A removable cover dresses the outer side of a prosthetic forearm and helps to hide its battery. Positions: x from the palm's seam, degrees up from the middle of the side.

1. The frame beneath has radii of 30.9, 33.7, 38 and 41.4 mm at x = 30, 80, 131 and 186. Its axis drops by 0, 2.1, 4.2 and 6 mm there.
2. The frame carries 6 × 1.5 mm magnets at (56, 42°), (56, −52°), (110, −50°) and (178, 22°). Their faces lie at radii of about 32.7, 32.7, 37.1 and 42.5 mm.
3. The frame has a 4.3 mm hole at (48, 0°) and a 5.3 × 4.3 mm slot along the arm at (184, 5°).
4. A 22 mm dial at (116, 4°) stays within reach. Its foot is 35 × 6 × 1.2 mm.
5. Around (165, −15°) a sensor rises up to 2.8 mm above the frame.
6. A matching cover meets it on the arm's vertical mid-plane. The wrist turns in front of x = 12.3.
7. It comes off by hand, without tools. 200 a year, each to a scan.

The shape changes with each wearer, so the cover is sintered in PA12 with its outer face down, then sanded and painted white.

A 2 mm wall keeps it light. Four pockets hold magnets that face those in the frame, with about 1 mm of wall left outside them. Small bosses thicken the wall inside. Magnets hold well against a straight pull but slide easily, so two 4 mm pegs reach 2.7 mm into the frame and take the sideways push. Their tips are tapered to find the holes.

A 24 mm opening clears the dial, and a shallow recess behind it clears the dial's foot. Over the sensor the inside is hollowed to 2.8 mm above the frame. That leaves about 1.1 mm of cover, enough for a panel that carries no load.

The edge stops 0.15 mm short of the mid-plane, so the two covers meet with a 0.3 mm seam. The front edge is rounded to 1.2 mm.

CAD program (CadQuery, mm):

```python
"""Outer cover."""

import math
import cadquery as cq

FOREARM = [(12, 0, 31.9, 30.9), (30, 0, 33.6, 30.9), (50, -0.9, 34.8, 31.9), (80, -2.1, 36.8, 33.7), (106, -3.2, 39.2, 35.9), (131, -4.2, 41.7, 38),
           (157, -5.1, 43.8, 39.9), (186, -6, 45.3, 41.4), (215, -7, 46, 43.4), (235, -7.6, 47, 45.4), (262, -8.3, 48, 48)]
PLATE_ROUND = 1.2
COVER_X, COVER_WALL = (12.5, 196), 2
COVER_EDGES = [(12, -96, 95), (50, -92, 95), (80, -79, 95), (106, -66, 95), (130, -57, 94), (149, -50, 89), (167, -43, 81), (196, -36, 66)]
COVER_END = [(160, -39), (172, -33.3), (182, -26), (190, -13), (194, 4), (194.5, 20), (191, 31), (180, 41)]
MAGNETS = ((56, 42), (56, -52), (110, -50), (178, 22))
MAGNET_D = 6
MAGNET_THICK = 1.5
MAGNET_SINK = 2.5
PEGS = ((48, 0), (184, 5))
PEG_D = 4
DIAL_AT, DIAL_D, DIAL_SCREWS, DIAL_FLANGE = (116, 4), 22, 29, 1.2
SENSOR_AT = (165, -15)
STRAP_SCREWS = 22
SENSOR_ROOM = 2.8


def toward(point, way):
    """A place whose z points the given way."""
    return cq.Location(cq.Plane(point, (1, 0, 0), way))


def polar(radius, angle):
    return radius * math.cos(math.radians(angle)), radius * math.sin(math.radians(angle))


def placed(tool, places):
    """Copies of a tool, one at each place."""
    return cq.Workplane(obj=cq.Compound.makeCompound([tool.val().moved(place) for place in places]))


def slab(x, y, z):
    """A box between the given limits."""
    size = [abs(b - a) for a, b in (x, y, z)]
    return cq.Workplane("XY").box(*size).translate((sum(x) / 2, sum(y) / 2, sum(z) / 2))


def rod(d, z0, z1):
    """A cylinder along z."""
    return cq.Workplane("XY", origin=(0, 0, z0)).circle(d / 2).extrude(z1 - z0)


def between(rows, x):
    """The row at x, on smooth curves that pass through all rows and never overshoot them."""
    k = max([i for i in range(len(rows) - 1) if rows[i][0] <= x], default=0)
    rate = lambda i: [(v - u) / (rows[i + 1][0] - rows[i][0]) for u, v in zip(rows[i], rows[i + 1])]
    slope = lambda i: [2 * p * q / (p + q) if p * q > 0 else 0 for p, q in zip(rate(max(i - 1, 0)), rate(min(i, len(rows) - 2)))]
    h = rows[k + 1][0] - rows[k][0]
    t = (x - rows[k][0]) / h
    return [(1 + 2 * t) * (1 - t) ** 2 * a + t * (1 - t) ** 2 * h * p + t * t * (3 - 2 * t) * b + t * t * (t - 1) * h * q
            for a, b, p, q in zip(rows[k], rows[k + 1], slope(k), slope(k + 1))][1:]


def spread(a, b, count):
    return [a + (b - a) * i / (count - 1) for i in range(count)]


def on_arm(side, x, angle, lift=0, cover=False):
    """A place on a frame (or cover) that looks outward; side is -1 toward the body and 1 away from it."""
    centre, cover_r, frame_r = between(FOREARM, x)
    c, s = polar(1, angle)
    radius = (cover_r if cover else frame_r) + lift
    return cq.Location(cq.Plane((x, side * c * radius, centre + s * radius), (1, 0, 0), (0, side * c, s)))


def position(place):
    return cq.Vector(*place.toTuple()[0])


def lying(side, x, angle, lift=0, cover=False):
    """The same place, leaning with the forearm's taper."""
    here, ahead = (on_arm(side, x + step, angle, lift, cover) for step in (0, 1))
    lean = -math.degrees(math.atan(position(here.inverse * ahead).z))
    return here * cq.Location((0, 0, 0), (0, 1, 0), lean)


side = 1
MAGNET_FACES = [lying(side, *at, -MAGNET_SINK, cover=True) for at in MAGNETS]
DIAL = lying(side, *DIAL_AT, -0.15)
PEG_PLACES = [toward(position(on_arm(side, *at)), (0, side, 0)) for at in PEGS]


def stations(x0, x1):
    return spread(x0, x1, max(round((x1 - x0) / 14), 1) + 1)


def side_shell(side, span, edges, wall, cover=False, top=0):
    """One side of the forearm as a shell between its lower and upper edge."""
    wires = []
    for x in stations(*span):
        outer, inner = ([position(on_arm(side, x, angle, lift, cover)) for angle in spread(*between(edges, x), 15)] for lift in (top, -wall))
        wires.append(cq.Wire.assembleEdges([
            cq.Edge.makeSpline(outer, parameters=list(range(15))),
            cq.Edge.makeLine(outer[-1], inner[-1]),
            cq.Edge.makeSpline(inner[::-1], parameters=list(range(15))),
            cq.Edge.makeLine(inner[0], outer[0]),
        ]))
    return cq.Workplane(obj=cq.Solid.makeLoft(wires))


shell = side_shell(side, COVER_X, COVER_EDGES, COVER_WALL, cover=True)
shell = shell.faces("<X").edges().sort(lambda e: e.Length())[-1].fillet(PLATE_ROUND)

end = (
    cq.Workplane("XZ")
    .spline(COVER_END)
    .lineTo(220, COVER_END[-1][1])
    .lineTo(220, COVER_END[0][1])
    .close()
    .extrude(60, both=True)
)
shell = shell.cut(end)

# pegs keep the cover from sliding off its magnets
peg = (
    cq.Workplane("XZ")
    .polyline([(0, -2.7), (PEG_D / 2 - 0.5, -2.7), (PEG_D / 2, -1.7), (PEG_D / 2, 2.4), (0, 2.4)])
    .close()
    .revolve(360, (0, 0, 0), (0, 1, 0))
)
shell = shell.union(placed(peg, PEG_PLACES))

# room for the sensor to give
span = (SENSOR_AT[0] - STRAP_SCREWS - 3.5, SENSOR_AT[0] + STRAP_SCREWS - 4)
shell = shell.cut(side_shell(side, span, [(x, SENSOR_AT[1] - 16, SENSOR_AT[1] + 16) for x in span], 0, top=SENSOR_ROOM))

shell = shell.cut(slab((0, 220), (side * 0.15, -side * 20), (-60, 60)))
shell = shell.union(placed(rod(MAGNET_D + 3, 0, 1.2), MAGNET_FACES))
shell = shell.cut(placed(rod(MAGNET_D + 0.3, -1, MAGNET_THICK), MAGNET_FACES))
shell = shell.cut(placed(rod(DIAL_D + 2, -5, 15), [DIAL]))
shell = shell.cut(placed(slab((-DIAL_SCREWS / 2 - 4, DIAL_SCREWS / 2 + 4), (-4, 4), (0, DIAL_FLANGE + 0.7)), [DIAL]))

result = shell
```
